On each side of a tracked robot a sprung lever with a roller keeps the track tight. This bracket carries the left lever and the foot of its spring. Measure x rearward from the front axle, y outward from the middle plane (minus y in robot coordinates) and z up from the floor.

- It hangs from the hull's flange, underside z = 145, on two M4 screws at x = 44 and 70, y = 114.5, which reach 6 mm below it.
- Lever: turns on a shoulder screw with M5 thread at x = 88, z = 136; its hub starts at y = 124.
- Spring: along x at y = 132, z = 118, with about 150 N. It stands on an M6 adjusting screw whose head needs the room behind x = 39.
- The lever's tail, y = 124 to 131, reaches 17 mm from the pivot. It must stop when it points level toward the axle, its underside at z = 133.
- Keep clear of the hull (its wall is at y = 105 as far as x = 81, then curves outward to y = 108.7 at x = 93, and meets the flange in a 2 mm fillet), the track at y = 152, and a bearing flange of 37 mm radius round the axle (z = 96), up to y = 117.5.
- Mud and water; 40 a year.

The threads point in three directions, and a lug has to reach round a bearing flange. Printed PA12 gives that in one piece without tools, and metal inserts give the threads.

The main block, 56 × 18 × 14.7 mm, lies under the flange and takes the M4 and M5 inserts. Toward the axle it thins to a plate that starts at y = 118, just outside the bearing flange. The plate carries a lug 10 mm thick and 20 high for the M6 insert. The spring pushes 8.3 mm beyond the plate: 150 × 8.3 / 333 mm³ = 3.7 MPa in the lug. The plate is 5.7 mm thick and sees 150 × 11.2 / 157 mm³ = 11 MPa in bending, which nylon can bear under steady load.

A pad with its top at z = 133 catches the lever's tail. The block's outer face is at y = 123.7, so the lever turns with 0.3 mm of air.

Two bevels clear the hull where its wall curves outward. With a square inner upper edge, at y = 109, the block would run up to 0.9 mm into the fillet under the flange from x = 90 to its rear end at x = 93 and could not seat flat, and just below the fillet the wall would be only 0.3 mm away. So that edge is bevelled by 2.5 mm from x = 80, behind the M4 inserts, to the rear end, and the block's upright inner rear edge by 1.5 mm. The block's top then ends 0.3 mm short of the fillet, and the wall is 1.2 mm away.

CAD program (build123d, mm):

```python
"""Left tension bracket."""

import math
from build123d import *

TENSION_PIVOT = (88, 136)
TENSION_Y = 132
TENSION_Z = 118
TENSION_SCREWS = (44, 70)
HULL_TOP = 148
HULL_WALL = 3
END_HALF = 105
SCREW_OUT = 9.5
X, Y, Z = Vector(1, 0, 0), Vector(0, 1, 0), Vector(0, 0, 1)
DOWN = (Align.CENTER, Align.CENTER, Align.MAX)
CUT = Mode.SUBTRACT


def facing(spot, way):
    """A place at spot whose z points along way."""
    way = Vector(way).normalized()
    return Plane(spot, x_dir=(X if abs(way.X) < 0.9 else Y).cross(way).cross(way) * -1, z_dir=way).location


def figure(*corners, mode=Mode.ADD):
    """A polygon in the open sketch; a third number rounds that corner."""
    if sum(a[0] * b[1] - a[1] * b[0] for a, b in zip(corners, corners[1:] + corners[:1])) < 0:
        corners = corners[::-1]
    face = Face(Wire.make_polygon([c[:2] for c in corners]))
    for x, y, r in (c for c in corners if len(c) > 2):
        face = face.fillet_2d(r, [min(face.vertices(), key=lambda v: math.hypot(v.X - x, v.Y - y))])
    add(face, mode=mode)


def block(xs, ys, zs, mode=Mode.ADD):
    with Locations((sum(xs) / 2, sum(ys) / 2, sum(zs) / 2)):
        Box(*(abs(b - a) for a, b in (xs, ys, zs)), mode=mode)


def drill(spots, way, d, depth, lead_in=0.0):
    """Holes in a face that looks along way."""
    with Locations(*(facing(p, way) for p in spots)):
        Cylinder(d / 2, depth, align=DOWN, mode=CUT)
        if lead_in:
            Cone(d / 2, d / 2 + lead_in, lead_in, align=DOWN, mode=CUT)


LEVER_Y = 124
side = -1

under, (x, z), face = HULL_TOP - HULL_WALL, TENSION_PIVOT, LEVER_Y - 0.3
with BuildPart() as bracket:
    with BuildSketch(Plane.XZ.offset(-109)):
        figure((37, under), (x + 5, under), (x + 5, z - 9, 4), (37, z - 9, 2))
    extrude(amount=109 - face)
    with BuildSketch(Plane.YZ.offset(80)):  # a bevel of 2.5 clears the fillet under the hull's flange
        figure((108, under + 1), (108, under - 3.5), (112.5, under + 1))
    extrude(amount=x + 6 - 80, mode=CUT)
    with BuildSketch():  # a bevel of 1.5 up the rear edge clears the hull's curved wall
        figure((x + 2.5, 108), (x + 6, 108), (x + 6, 111.5))
    extrude(amount=under + 1, mode=CUT)
    with BuildSketch(Plane.XZ.offset(-118)):
        figure((28, under - 6, 4), (60, under - 6), (60, z - 9), (38, TENSION_Z - 8, 2), (28, TENSION_Z - 8, 2))
    extrude(amount=118 - face)
    block((28, 38), (120, TENSION_Y + 9), (TENSION_Z - 8, TENSION_Z + 12))
    block((x - 19, x - 10), (120, LEVER_Y + 7), (z - 9, z - 3))  # the lever's tail stops on it
    drill([(a, END_HALF + SCREW_OUT, under) for a in TENSION_SCREWS], Z, 5, 10)
    drill([(38, TENSION_Y, TENSION_Z)], X, 7, 10)
    drill([(x, face, z)], Y, 6, 13)
    if side < 0:
        mirror(about=Plane.XZ, mode=Mode.REPLACE)

result = bracket.part
```
